Two 20 mm stainless shafts, 70 mm apart, swing through 96 degrees in half a second, and back again, about twice a minute. At each end they need a bearing fixed to the inside of an upright 3 mm sheet. The sheet is flat for 102 mm between its side bends, centred on the shafts, and can be drilled as needed. From 1 mm below the shafts' centres down to the floor, it is only 70 mm wide. It turns into a floor whose upper face lies 18 mm below the shafts' centres, with a 4 mm inside bend radius. The bearing may stand 21 mm off the sheet. The worst end carries about 620 N a shaft. Pellets pass below, so oil and grease are not allowed. Allow for 440 a year.

Without lubricant, and with short slow swings, a plain plastic bearing does the work. Acetal runs dry on stainless steel, and one block holds both shafts, so their spacing is drilled in and not set at assembly.

At 20 mm thick, each bore bears 620 / (20 x 20) = 1.6 N/mm², a light load for acetal. The bores are reamed to 20.2 mm for free running.

The block is 100 mm long and clears the side bends by 1 mm at each end. It reaches 14 mm below the shafts, exactly to where the floor's bend begins, and still has 3.9 mm of wall under the bores. Above the shafts it rises 26 mm, to make room for two M6 threads 28 mm apart. Screws through the sheet hold it.

It is sawn from 40 x 20 mm flat bar, then drilled, reamed and tapped; no face needs milling.

CAD program (FreeCAD, mm):

```python
"""Bearing block. The origin lies midway between the shafts' centres, on the face against the sheet; y is upward in use, and the block reaches away from the sheet toward -z."""

import FreeCAD as App
import Part
from FreeCAD import Vector

SIDES = (-1, 1)
DOWN = Vector(0, 0, -1)


def row(count, pitch, middle=0):
    return [middle + (k - (count - 1) / 2) * pitch for k in range(count)]


HOOK_SHAFT_X = 35
BLOCK, BLOCK_UNDER, BLOCK_BORE, BLOCK_SCREWS = (100, 40, 20), 14, 20.2, [(x, 12) for x in row(2, 28)]


def drill(shape, d, points, way, depth):
    return shape.cut([Part.makeCylinder(d / 2, depth, Vector(*point), way) for point in points])


length, height, thick = BLOCK
block = Part.makeBox(length, height, thick, Vector(-length / 2, -BLOCK_UNDER, -thick))
block = drill(block, BLOCK_BORE, [(s * HOOK_SHAFT_X, 0, 0) for s in SIDES], DOWN, thick)
block = drill(block, 6, [(x, y, 0) for x, y in BLOCK_SCREWS], DOWN, thick)

result = block.removeSplitter()
Part.show(result)
```
